The battery of a humanoid robot sits behind an opening in its chest, and this hatch closes it, comes off with one hand and continues the chest's curve. From the middle between the hip axes (y rearward, z up), the opening is 288 mm wide at z 104 and narrows to 160 at z 246 with 30 mm corners, below z 104 it runs round the sides to y −30, and the front of the skin lies at y −106, −121 and −128 at z 125, 175 and 235. The battery's front face at y −70 has two M3 threads at x ±42, z 208, two hip covers 64 mm wide rise to z 100 at x ±112 in front of y −68, the torso's floor ends at z 93, and 20 hatches are wanted a year for dry rooms.

A curved skin with a deep grip and long posts would need an expensive mould, and 20 a year don't repay one. I have it sintered from PA12, filled and painted, with a 2.5 mm wall.

The grip is a recess about 132 mm wide at its top edge and some 24 mm deep there, so four fingers fit under the edge. It runs out downward, which leaves no pocket for dirt.

Both screws lie in the recess. From its floor two 10 mm posts reach back about 30 mm to the battery's face. The heads sit 3 mm from that face, at the bottom of 6.5 mm wells, so the screws only clamp a short length of nylon.

The edge stays 0.8 mm clear of the opening at the top and about 0.3 mm along the flanks. The lower edge is at z 94, 1 mm above the floor, and is notched 1 mm clear of the hip covers. Both notches run back to y −50, right through the skin, because from x ±120 to ±131 it curves on behind the covers. With notches that ended at y −67.5, its edge would lie up to about 5 mm below their tops there, and the hatch would catch when pulled forward.

The part in build123d (millimetres):

```python
"""Belly panel."""

import math
from dataclasses import dataclass, replace
from functools import cache
from itertools import accumulate
from build123d import *

HIP_X = 112  # hip roll axes from the middle; the torso's origin lies between them
SPINE_Y = 25  # shoulders, neck and torso frame lie this far behind the hips
LEFT, RIGHT = 1, -1
WALL = 2.5  # printed shells
SEAM = 0.4  # between two shells
BOSS_D = 10
FAR = 400  # reaches through any piece
PITCH = {2.5: 0.45, 3: 0.5, 4: 0.7, 5: 0.8, 6: 1, 8: 1.25}
CLEARANCE = {2.5: 2.9, 2.9: 3.4, 3: 3.4, 4: 4.5, 5: 5.5}
TAP_DRILL = {2.5: 2.05, 3: 2.5, 4: 3.3, 5: 4.2, 6: 5, 8: 6.8}
COUNTERBORE = {2.5: 5, 2.9: 6.5, 3: 6.5, 4: 7.5, 5: 9.5}
SCREW_LENGTHS = (5, 6, 8, 10, 12, 16, 20, 25, 30, 35, 40, 45, 50)
X, Y, Z = Vector(1, 0, 0), Vector(0, 1, 0), Vector(0, 0, 1)
SKETCH = {"x": (Plane.YZ, X), "y": (Plane.XZ, Y), "z": (Plane.XY, Z)}
CUT, KEEP = Mode.SUBTRACT, Mode.INTERSECT


def sin(angle):
    return math.sin(math.radians(angle))


def cos(angle):
    return math.cos(math.radians(angle))


def aim(origin, z_dir, y_dir=None):
    """A place whose z points along z_dir."""
    z_dir = Vector(z_dir).normalized()
    y_dir = Vector(y_dir) if y_dir is not None else Z if abs(z_dir.Z) < 0.9 else Y
    return Plane(origin, x_dir=y_dir.cross(z_dir), z_dir=z_dir).location


def outline(*corners):
    """A face through corners (u, v) or (u, v, radius)."""
    points, runs = [Vector(c[0], c[1]) for c in corners], []
    for k, corner in enumerate(corners):
        p = points[k]
        if len(corner) == 2 or not corner[2]:
            runs.append((p,))
            continue
        a, b = (points[k - 1] - p).normalized(), (points[(k + 1) % len(points)] - p).normalized()
        half, r = a.get_angle(b) / 2, corner[2]
        runs.append((p + a * (r * cos(half) / sin(half)), p + (a + b).normalized() * (r / sin(half) - r), p + b * (r * cos(half) / sin(half))))
    return joined(runs)


def joined(runs):
    edges = []
    for run, after in zip(runs, runs[1:] + runs[:1]):
        if len(run) == 3:
            edges.append(Edge.make_three_point_arc(*run))
        if (after[0] - run[-1]).length > 1e-6:
            edges.append(Edge.make_line(run[-1], after[0]))
    face = Face(Wire(edges))
    return face if face.normal_at().Z > 0 else -face


def belt(*circles):
    """The face inside a belt laid anticlockwise round circles (u, v, radius); it runs behind those of negative radius."""
    normals = []
    for (u, v, r), (s, t, q) in zip(circles, circles[1:] + circles[:1]):
        normals.append(math.degrees(math.atan2(t - v, s - u) - math.acos((r - q) / math.hypot(s - u, t - v))))
    runs = []
    for k, (u, v, r) in enumerate(circles):
        turn = (normals[k] - normals[k - 1]) % 360 - 360 * (r < 0)
        runs.append(tuple(Vector(u + r * cos(a), v + r * sin(a)) for a in ([normals[k - 1] + turn * f for f in (0, 0.5, 1)] if r else [0])))
    return joined(runs)


def rect(u0, u1, v0, v1, r=0):
    return outline((u0, v0, r), (u1, v0, r), (u1, v1, r), (u0, v1, r))


def both_sides(*half):
    """A face that is symmetric about u = 0, from the corners on its +u side."""
    return outline(*half, *((-c[0], *c[1:]) for c in reversed(half) if c[0]))


def prism(axis, start, end, face):
    """The face swept along an axis; it is drawn in (y, z) for x, (x, z) for y and (x, y) for z."""
    plane, way = SKETCH[axis]
    return Solid.extrude((plane * face).translate(way * start), way * (end - start))


def slab(axis, start, end, *faces, mode=Mode.ADD):
    plane, way = SKETCH[axis]
    extrude([(plane * face).translate(way * start) for face in faces], amount=abs(end - start), dir=way * math.copysign(1, end - start), mode=mode)


def bore(places, *steps):
    """Cuts a stepped hole at each place; steps are (diameter, z) along its wall."""
    tool = Solid.revolve(Plane.XZ * outline((0, steps[0][1]), *((d / 2, z) for d, z in steps), (0, steps[-1][1])), 360, Axis.Z)
    add([tool.moved(place) for place in places], mode=CUT)


def hole(places, d, z0, z1):
    bore(places, (d, z0), (d, z1))


def tap(places, d, depth):
    """Blind threads that go down from each place, with the drill's run-on."""
    bore(places, (d, 0), (d, -depth), (TAP_DRILL[d], -depth), (TAP_DRILL[d], -depth - 2 * PITCH[d]))


@dataclass
class Fixing:
    """A set of screws. Each place lies on the joint face, with z toward the head. Cap screws are class 12.9; all threads in metal get medium thread locker."""

    d: float
    places: list
    grip: float
    thread: float
    standard: str = "ISO4762"

    @property
    def screw(self):
        if self.standard == "TAPPING":
            return f"TAPPING 2.9x{max(n for n in (9.5, 13, 16, 19, 22) if n <= self.grip + self.thread - 0.5)}"
        return f"{self.standard} M{self.d}x{max(n for n in SCREW_LENGTHS if n <= self.grip + self.thread - 1.5 * PITCH[self.d] + 1e-6)}"

    def __add__(self, other):
        return replace(self, places=self.places + other.places)

    def at(self, *places):
        return replace(self, places=[a * b for a in places for b in self.places])

    def clear(self, top=0):
        """Clearance holes, counterbored up to top."""
        d, wide = CLEARANCE[self.d], COUNTERBORE[self.d]
        if self.standard == "ISO10642":
            bore(self.places, (d, 0), (d, self.grip - (2.24 * self.d - d) / 2), (2.24 * self.d, self.grip))
        else:
            bore(self.places, (d, 0), (d, self.grip), *([(wide, self.grip), (wide, top)] if top else []))

    def tapped(self, through=0):
        if through:
            hole(self.places, self.d, 0, -through)
        elif self.standard == "TAPPING":
            hole(self.places, 2.3, 0, -self.thread)
        else:
            tap(self.places, self.d, self.thread)

    def bosses(self, length=60):
        return [Solid.make_cylinder(BOSS_D / 2, abs(length), Plane.XY.offset(min(length, 0))).moved(place) for place in self.places]


def screws(d, way, points, grip, thread, standard="ISO4762"):
    return Fixing(d, [aim(p, way) for p in points], grip, thread, standard)


def shell_screws(way, *points, grip=3):
    return screws(3, way, points, grip, 6, "ISO7380")


def both_ways(fixing):
    return replace(fixing, places=fixing.places + [sided(place, RIGHT) for place in fixing.places])


def sided(place, side):
    """A left limb's place as it is on that side."""
    if side == LEFT:
        return place
    plane = Plane(place)
    return aim(*(Vector(-v.X, v.Y, v.Z) for v in (plane.origin, plane.z_dir, plane.y_dir)))


def row(z, across, front, back, fullness, flat=0):
    """One section of a skin. across: half width, or (from, to). fullness: 2 an ellipse, 4 nearly square. flat: share of the width that is flat in front."""
    return (z, *(across if isinstance(across, tuple) else (-across, across)), front, back, fullness, flat)


def evened(rows, count):
    """Rows at even steps, on curves that pass through the given ones and never overshoot them."""
    steps = [math.hypot(b[0] - a[0], max(abs(v - u) for u, v in zip(a[1:5], b[1:5]))) for a, b in zip(rows, rows[1:])]
    rates = [[(v - u) / h for u, v in zip(a, b)] for a, b, h in zip(rows, rows[1:], steps)]
    slopes = [rates[0], *([2 * p * q / (p + q) if p * q > 0 else 0 for p, q in zip(a, b)] for a, b in zip(rates, rates[1:])), rates[-1]]
    starts, out = [0, *accumulate(steps)], []
    for i in range(count):
        s = i * starts[-1] / (count - 1)
        k = max(j for j in range(len(steps)) if starts[j] <= s)
        t, h = (s - starts[k]) / steps[k], steps[k]
        out.append([(1 + 2 * t) * (1 - t) ** 2 * a + t * (1 - t) ** 2 * h * p + t * t * (3 - 2 * t) * b + t * t * (t - 1) * h * q for a, b, p, q in zip(rows[k], rows[k + 1], slopes[k], slopes[k + 1])])
    return out


def section(z, x0, x1, front, back, fullness, flat, count=32, crease=24):
    points, cut = [], (1 - max(flat, 0) ** fullness) ** (1 / fullness)
    for k in range(count):
        u, v = sin((k + 0.5) * 360 / count), cos((k + 0.5) * 360 / count)
        r = (abs(u) ** fullness + abs(v) ** fullness) ** (-1 / fullness)
        u, v = u * r, v * r
        if v < 0 and flat > 0.05:
            v *= ((1 + cut**-crease) / (1 + (-v / cut) ** crease)) ** (1 / crease)
        points.append(Vector((x0 + x1 + u * (x1 - x0)) / 2, (front + back + v * (back - front)) / 2, z))
    return points


@cache
def skin(rows, inset=0.0, count=18):
    """The closed, smooth solid through rows along z; with inset, the one that lies that far inside it."""
    rings = [section(*r) for r in evened(rows, count)]
    if inset:
        normal = lambda i, k: (rings[i][(k + 1) % len(rings[i])] - rings[i][k - 1]).cross(rings[min(i + 1, count - 1)][k] - rings[max(i - 1, 0)][k]).normalized()
        rings = [[p + normal(i, k) * inset for k, p in enumerate(points)] for i, points in enumerate(rings)]
        for end, z in ((0, rows[0][0] + inset), (-1, rows[-1][0] - inset)):
            rings[end] = [Vector(p.X, p.Y, z) for p in rings[end]]
    return Solid.make_loft([Wire([Edge.make_spline(points, periodic=True, parameters=list(range(len(points) + 1)))]) for points in rings])


def hollow(room, *keep):
    """Takes a shell's room out of the part, all but its bosses and inner walls."""
    add(room.cut(*keep), mode=CUT)


def beyond(place, start=0):
    """All that lies beyond a plane."""
    return prism("z", start, FAR, rect(-FAR, FAR, -FAR, FAR)).moved(place)


PLATE = 8
DECK_Z = 85  # underside
DECK_TOP = DECK_Z + PLATE
SIDE_X = 136  # inner face of the side plates
CHEST_SCREWS = shell_screws(X, *((SIDE_X + PLATE, SPINE_Y - 34, z) for z in (135, 168)))
BACK_SCREWS = shell_screws(X, *((SIDE_X + PLATE, SPINE_Y + 34, z) for z in (135, 168)))
PANEL_SCREWS = shell_screws(X, *((SIDE_X + PLATE, SPINE_Y, z) for z in (232, 308)))
BATTERY = (150, 87, 207)  # it tilts out through the belly panel's opening, foot first
BATTERY_AT = Pos(0, -26.5, DECK_TOP)
BELLY_SCREWS = both_ways(shell_screws(-Y, (42, BATTERY_AT.position.Y - BATTERY[1] / 2, 208)))
LUG = 22
LUG_LEAN = 45
LUG_SEAT = aim((151, SPINE_Y, 427), (sin(LUG_LEAN), 0, cos(LUG_LEAN)), Y)
LUG_SEATS = [sided(LUG_SEAT, side) for side in (LEFT, RIGHT)]
TORSO_ROWS = (row(88, 149, -88, 128, 3, 0.4), row(125, 156, -106, 140, 2.9, 0.42), row(175, 163, -121, 149, 2.8, 0.44), row(235, 167, -128, 154, 2.7, 0.42), row(320, 168, -118, 153, 2.7, 0.38),
              row(392, 167, -103, 143, 2.7, 0.38), row(418, 160, -95, 135, 2.8, 0.38), row(438, 133, -84, 123, 2.6, 0.34), row(452, 107, -72, 110, 2.4, 0.26), row(466, 80, -58, 94, 2.3, 0.2))
NECK_ROWS = (row(434, 126, -85, 122, 2.3), row(446, 105, -72, 109, 2.3), row(456, 86, -58, 97, 2.2), row(472, 63, -39, 81, 2.1), row(494, 49, -26, 72, 2), row(512, 43, -19, 68, 2), row(530, 42, -17, 67, 2))
NECKLINE = Pos(0, 10, 449) * Rot(6, 0, 0)
TORSO_RIM = DECK_TOP + 1
BELLY_OUTLINE = ((FAR, 0), (FAR, 104), (144, 104, 10), (80, 246, 30))
COLLAR_RIM, COLLAR_RISE = 4, 5  # wall and slope of the rim round the neck cover's foot
GRIP_Z = (164, 220)
HIP_CAP_R, HIP_CAP_TOP = 32, 68
FAN_DEPTH = 15
FANS_AT = [aim((x, 140, 264), -Y, Z) for x in (-52, 52)]
FAN_SCREWS = screws(2.9, Z, [(x, x, 0) for x in (-25, 25)], FAN_DEPTH, 7.6, "TAPPING")
STOP_AT = aim((0, 143, 372), Y, Z)
CONTROLS = {"Main switch": aim((-54, 138, 372), Y, Z), "Reset button": aim((54, 138, 372), Y, Z), "Charge socket": aim((0, 148, 204), Y, Z)}  # in 22 mm panel holes


def grip_recess(more=0):
    """The battery panel's hand grip: deep at the top, running out below."""
    front = both_sides((73 + more, GRIP_Z[0] - 10), (66 + more, GRIP_Z[1] + more, 16 + more))
    return prism("y", -FAR, 0, front) & prism("x", -FAR, FAR, outline((-200, GRIP_Z[0] - 8), (-126 + more, GRIP_Z[0] - 8), (-102 + more, 196 - more, 10), (-102 + more, 250), (-200, 250)))


def hip_cap_outline(x, more=0):
    return belt((x, 0, HIP_CAP_R + more), (x, HIP_CAP_TOP, HIP_CAP_R + more))


def collar_rim():
    """It runs out at the collar light, and rises toward the back."""
    foot = (skin(NECK_ROWS, 0.0, 12) & beyond(NECKLINE)).faces().sort_by(Axis.Z)[0].outer_wire().moved(NECKLINE.inverse())
    wall = prism("z", -1, 20, Face(foot.offset_2d(2 * SEAM + COLLAR_RIM), [foot.offset_2d(2 * SEAM)]))
    return (wall - beyond(Pos(0, -66, 0) * Rot(COLLAR_RISE, 0, 0))).moved(NECKLINE)


@cache
def torso_shell():
    outside = both_ways(CHEST_SCREWS + BACK_SCREWS + PANEL_SCREWS) + BELLY_SCREWS
    fans = FAN_SCREWS.at(*FANS_AT)
    pads = [Solid.make_cylinder(24 if place is STOP_AT else 18, 30).moved(place * Pos(0, 0, -2)) for place in (STOP_AT, *CONTROLS.values())]
    with BuildPart() as shell:
        add(skin(TORSO_ROWS))
        hollow(skin(TORSO_ROWS, WALL), beyond(NECKLINE, -WALL), grip_recess(WALL), *outside.bosses(), *fans.bosses(-30), *pads)
        add([prism("z", -10, 10, rect(*[-LUG / 2 - 1, LUG / 2 + 1] * 2, 1)).moved(place) for place in LUG_SEATS], mode=CUT)  # for the lifting lugs
        add([grip_recess(), beyond(NECKLINE), prism("z", 0, TORSO_RIM, rect(-FAR, FAR, -FAR, FAR))], mode=CUT)
        add(collar_rim())
        slab("z", 435, 470, rect(-72, 72, SPINE_Y - 50, SPINE_Y + 50, 44), mode=CUT)  # for the neck
        slab("y", -FAR, -50, *(hip_cap_outline(side * HIP_X, 1) for side in (LEFT, RIGHT)), mode=CUT)  # right through the skin, so that the panel comes off forward
        outside.clear(70)
        fans.tapped()
    return shell.part


whole = torso_shell()
axis = "y"
start = -FAR
end = -30 - SEAM
face = both_sides(*BELLY_OUTLINE).translate((0, -SEAM))

with BuildPart() as piece:
    add(whole)
    slab(axis, start, end, face or rect(-2 * FAR, 2 * FAR, -2 * FAR, 2 * FAR), mode=KEEP)

result = piece.part
```
